This is the right wall of a small tracked classroom robot. Positions are (y,z) in mm: z up from the floor, y rearward.

- M6 axles: (-123,60), (-94,24.5), (-1,24.5), (88,24.5). A fifth, at y 15, slides from z 71 to 98 to tighten the track.
- Gearmotor axis: (123,59). Its two screw heads, 22.6 across the pair, must be reachable from outside.
- M3 screws of cross plates: (-74,86), (-43,86), (-90,44), (-70,44), (-110.3,66.8), (-101.8,75.3), (149.1,70.7), (151.1,58.9).
- Battery box: M3 at (77,80) and (136,45); a tongue 30 x 1.5 centred on (84,32.75).
- Top deck: underside at z 121; M3 screws at y -15 and 116, 8 inboard of the wall's outer face.
- The left wall is this blank bent the other way. On that side two screws of the circuit boards hang under the deck at y 7 and 65, 7 inboard of the outer face; their heads are 5 across and 2.1 high.

With a hand leaning on the middle of the robot, each lower wheel pushes up with 20 N, 26 mm outboard. Dry classrooms, rough handling. We need 3,000 a year.

One flat wall can hold all the axles and the motor opening in line, because a single laser program cuts them together. I use 2 mm 5052-H32. A wheel's 20 N at 26 mm gives 520 N mm. Counting only an 18 mm boss less its 6.3 mm hole, the section modulus is 11.7 × 2² / 6 = 7.8 mm³, so the stress is 67 MPa, about a third of yield. The rear axle differs: the tongue's slot passes 3.35 mm above its hole, so the moment goes round the slot's ends as twist in the strip below. Even if the strip's rear end, 9.4 mm wide, took it all, the shear would be 520 / (0.29 × 9.4 × 2²) = 48 MPa, under half of the 110 MPa or so at which this sheet yields in shear.

The deck needs something level to sit on, so the top edge is bent inward. This flange is 14 mm deep at the two deck screws and narrows to 9 mm between them. It is the plate's only bend. Two notches in the narrow part clear the board screws; only the left wall needs them, but both walls then share one blank.

The tightening axle gets an upright slot 6.3 mm wide. A 26 mm window leaves 1.7 mm round the motor's screw heads. The tongue enters a 32 x 4 mm slot, loose enough that the two M3 screws set the box's position. The lower edge dips to a round boss at each road wheel and rises between them.

The model, in build123d:

```python
"""Right side plate. x and y are the robot's y and z; the outer face lies on z = 0."""

import math
from build123d import *

T = 2  # sheet; the inside bend radius is one thickness
BEND = 2 * T  # outside bend radius
M3_HOLE = 3.3
M6_HOLE = 6.3
SLOT = 3.4
HULL = 70  # outer face of a side plate
AXLE_Z = 24.5
FRONT_WHEEL, MID_WHEEL, REAR_WHEEL = (-94, AXLE_Z), (-1, AXLE_Z), (88, AXLE_Z)
IDLER, SPROCKET = (-123, 60), (123, 59)
ROLLER_Y, ROLLER_SLOT = 15, (71, 98)  # the roller takes up 10 mm of track, which is more than a link
BOSS_R = 9
DECK_Z = 123  # top of the upper deck
DECK_Y = (-30, 128)
DECK_SCREW_X, DECK_SCREW_Y = 62, (-15, 116)
FLANGE, FLANGE_EAR = 14, 26  # width of the top flange at a screw, and the length of that part
FLANGE_WAIST = 9  # wide enough to lie across the die
TAB_HOLE = 7
CROSS_PLATES = {  # middle of the top face, slope, and the screws' places along it
    "Front deck": ((-66, 93), 0, (-8, 23)),
    "Nose plate": ((-111, 76), 45, (-6, 6)),
    "Belly plate": ((-80, 51), 0, (-10, 10)),
    "Tail plate": ((157, 66), -80, (-6, 6)),
}
MOTOR_WINDOW = 26  # in a side plate, round the motor's shaft and screws
TONGUE_SLOT, TONGUE_SLOT_Z, TONGUE_SLOT_W = (68, 100), 33, 4  # takes a tongue of the battery box
BOX_SCREWS = [(77, 80), (136, 45)]
BOARD_CORNER = (66.5, 3.5)
BOARD_HOLES = [(x, y) for x in (3.5, 61.5) for y in (3.5, 52.5)]  # Raspberry Pi HAT, 58 x 49


def outline(*corners):
    """A face through corners (x, y), or (x, y, radius) where they are rounded."""
    face = Face(Wire.make_polygon([c[:2] for c in corners]))
    for x, y, radius in (c for c in corners if len(c) == 3):
        face = face.fillet_2d(radius, [face.vertices().sort_by_distance((x, y, 0))[0]])
    return face if face.normal_at().Z > 0 else -face


def holes(points, d):
    with Locations(*points):
        Circle(d / 2, mode=Mode.SUBTRACT)


def slot(start, end, width=SLOT):
    """A slot by its overall ends."""
    way = Vector(end) - Vector(start)
    with Locations((Vector(start) + Vector(end)) / 2):
        SlotOverall(way.length, width, rotation=math.degrees(math.atan2(way.Y, way.X)), mode=Mode.SUBTRACT)


def bend(start, end, out, up, t=T):
    """A right-angle bend on the edge start-end of a plate's outer face: it leaves along out and turns toward up."""
    start, out, up = Vector(start), Vector(out), Vector(up)
    centre, slant = start + up * 2 * t, (out - up).normalized()
    rim = Wire([Edge.make_three_point_arc(start, centre + slant * 2 * t, centre + out * 2 * t),
                Edge.make_line(centre + out * 2 * t, centre + out * t),
                Edge.make_three_point_arc(centre + out * t, centre + slant * t, centre - up * t),
                Edge.make_line(centre - up * t, start)])
    return Solid.extrude(Face(rim), Vector(end) - start)


def plate_frame(name):
    (y, z), slope, _ = CROSS_PLATES[name]
    return Location((0, y, z), (slope, 0, 0))


def tab_screws(name):
    """Where a cross plate's screws pass through the side plates."""
    spots = [(plate_frame(name) * Pos(0, s, -TAB_HOLE)).position for s in CROSS_PLATES[name][2]]
    return [(p.Y, p.Z) for p in spots]


top = DECK_Z - T
front, rear = DECK_Y[0] + 2, DECK_Y[1] + 2
with BuildPart() as plate:
    with BuildSketch():
        add(outline((-119, 67), (-95, 92.5, 3), (-45, 92.5, 3), (-14, 113, 4), (front, 116), (front, top - BEND), (rear, top - BEND),
                    (rear + 5, 115, 3), (rear + 5, 106, 4), (101, 105, 2), (101, 100, 2), (161, 82, 5), (162, 49, 5), (93, 17.5),
                    (81, 19.5), (50, 28, 10), (26, 28, 10), (6, 21), (-8, 21), (-30, 28, 10), (-62, 28, 10), (-87, 20),
                    (-100.5, 18.5), (-129.5, 54)))
        with Locations(IDLER, FRONT_WHEEL, MID_WHEEL, REAR_WHEEL):
            Circle(BOSS_R)
        holes([IDLER, FRONT_WHEEL, MID_WHEEL, REAR_WHEEL], M6_HOLE)
        slot((ROLLER_Y, ROLLER_SLOT[0] - M6_HOLE / 2), (ROLLER_Y, ROLLER_SLOT[1] + M6_HOLE / 2), M6_HOLE)  # tensions the track
        with Locations((sum(TONGUE_SLOT) / 2, TONGUE_SLOT_Z)):
            RectangleRounded(TONGUE_SLOT[1] - TONGUE_SLOT[0], TONGUE_SLOT_W, 1, mode=Mode.SUBTRACT)
        for y0, y1 in ((-55, 7), (24, 72)):
            add(outline((y0, 72, 4), (y0 + 5.5, 53.5, 4), (y1 + 5.5, 53.5, 4), (y1, 72, 4)), mode=Mode.SUBTRACT)
        add(outline((-23, 98, 1), (2, 98.5, 2), (28, 111, 1.5), (-4, 111, 2)), mode=Mode.SUBTRACT)
        holes([SPROCKET], MOTOR_WINDOW)
        holes([p for name in CROSS_PLATES for p in tab_screws(name)] + BOX_SCREWS + [(rear - 1, 111)], M3_HOLE)
    extrude(amount=T)
    add(bend((front, top - BEND, 0), (rear, top - BEND, 0), (0, 1, 0), (0, 0, 1)))
    with BuildSketch(Plane.XZ.offset(-top)):
        add(outline((front, BEND), (rear, BEND), (rear, FLANGE, 1), (rear - FLANGE_EAR, FLANGE, 1), (rear - FLANGE_EAR, FLANGE_WAIST, 1),
                    (front + FLANGE_EAR, FLANGE_WAIST, 1), (front + FLANGE_EAR, FLANGE, 1), (front, FLANGE, 1)))
        holes([(BOARD_CORNER[1] + x, HULL - BOARD_CORNER[0] + y + 0.6) for x, y in BOARD_HOLES[::2]], 6.6)  # notches for the board screws, which only the left wall meets
        holes([(y, HULL - DECK_SCREW_X) for y in DECK_SCREW_Y], M3_HOLE)
    extrude(amount=T)

result = plate.part
```
